Low in an air shower's wall, this removable panel lets 320 m³/h of air back to the blower while keeping fingers out, and it comes off whenever the pre-filter is washed. The opening is 780 × 400 mm with a rebate 16 mm deep and 28 mm wide all round; measured from its centre, M5 standoffs at x ±373, y ±140 stop the panel's back 1.2 mm behind the wall's face, and 4 mm foam tape in the rebate should end up 2.8 mm thick. A pre-filter of 700 × 290 × 20 mm with a 10 mm rim lies centred against the back, held by two end stops and two clamping channels. The stops, and four M4 studs for the channels at x ±280, y ±158, are separate parts that are welded to the panel's back before it is coated. Expect alcohol wiping, and plan for 400 a year.

The panel should sit flush, so its sheet is 1.2 mm, the distance the standoffs leave. I fold a shallow tray of 777 × 397 mm, with a gap of 1.5 mm all round. Its sides are 13.2 mm high, so their edges press the tape to 16 − 13.2 = 2.8 mm when the screws seat.

Air passes through staggered Ø8 holes, too small for a finger to go through. There are 21 rows of 45 and 44 in turn, 935 in all. They open 0.047 m², so 320 m³/h flows at 1.9 m/s. The field measures 668 × 268 mm and stays inside the filter's rim, where every hole does some work.

That many equal round holes suit a turret punch, which makes each in one stroke. Bending follows, then the welding of stops and studs, and last the powder coat on the DC01. Screw holes are Ø6, to allow for the folding errors of the rebate.

CAD program (FreeCAD, mm):

```python
"""Return grille."""

import math
import FreeCAD as App
import Part
from FreeCAD import Vector

T = 1.2
CORNER_GAP = 0.2
OPENING_Y = 390
REBATE_U = 16
GRILLE_Z = (140, 540)
PANEL_GAP = 1.5
TAPE_T = 4
TAPE_SQUEEZE = 1.2
PANEL_H = REBATE_U - TAPE_T + TAPE_SQUEEZE
SCREW_INSET, PANEL_HOLE = 17, 6  # M5, with play for the bends of the rebate
SCREW_Y = OPENING_Y - SCREW_INSET
POST_SCREW_Z = (200, 480)
VENT_D, VENT_PITCH, VENT_ROW, VENT_COLUMNS, VENT_ROWS = 8, 15, 13, 45, 21


def middle(span):
    return (span[0] + span[1]) / 2


def strip(across, height, t):
    """Section of folded sheet on the XZ plane: a floor with a wall at each end; inside radius: one thickness."""
    bend = 2 * t
    flat = across - bend
    inside = across - t
    diagonal = math.sqrt(0.5)

    def line(x1, z1, x2, z2):
        return Part.LineSegment(Vector(x1, 0, z1), Vector(x2, 0, z2)).toShape()

    def corner(side, r):
        return Part.Arc(
            Vector(side * (flat + r), 0, bend),
            Vector(side * (flat + r * diagonal), 0, bend - r * diagonal),
            Vector(side * flat, 0, bend - r),
        ).toShape()

    return Part.Face(Part.Wire([
        line(-across, height, -across, bend),
        corner(-1, bend),
        line(-flat, 0, flat, 0),
        corner(1, bend),
        line(across, bend, across, height),
        line(across, height, inside, height),
        line(inside, height, inside, bend),
        corner(1, t),
        line(flat, t, -flat, t),
        corner(-1, t),
        line(-inside, bend, -inside, height),
        line(-inside, height, -across, height),
    ]))


def pan(length, width, height, t, gap=CORNER_GAP):
    """A tray on z = 0 with four flanges folded up and relieved corners."""
    bend = 2 * t
    parts = []
    for angle, across, along in ((0, length / 2, width / 2), (90, width / 2, length / 2)):
        reach, run = along - bend, along - t - gap
        section = strip(across, height, t).translated(Vector(0, -reach, 0))
        pieces = [section.extrude(Vector(0, 2 * reach, 0))]
        for x in (-across, across - t):  # the flanges run on into the corners
            pieces.append(Part.makeBox(t, 2 * run, height - bend, Vector(x, -run, bend)))
        parts += [p.rotated(Vector(0, 0, 0), Vector(0, 0, 1), angle) for p in pieces]
    return parts[0].multiFuse(parts[1:]).removeSplitter()


def holes(places, d, reach):
    """Round cutters that go through whatever lies within reach of z = 0."""
    return [Part.makeCylinder(d / 2, 2 * reach, Vector(x, y, -reach)) for x, y in places]


panel_screws = [(s * SCREW_Y, z - middle(GRILLE_Z)) for z in POST_SCREW_Z for s in (-1, 1)]
vents = [
    ((i - (VENT_COLUMNS - 1 - j % 2) / 2) * VENT_PITCH, (j - VENT_ROWS // 2) * VENT_ROW)
    for j in range(VENT_ROWS)
    for i in range(VENT_COLUMNS - j % 2)
]

panel = pan(2 * (OPENING_Y - PANEL_GAP), GRILLE_Z[1] - GRILLE_Z[0] - 2 * PANEL_GAP, PANEL_H, T)
cutters = holes(panel_screws, PANEL_HOLE, T) + holes(vents, VENT_D, 2 * T)

result = panel.cut(Part.makeCompound(cutters))
Part.show(result)
```
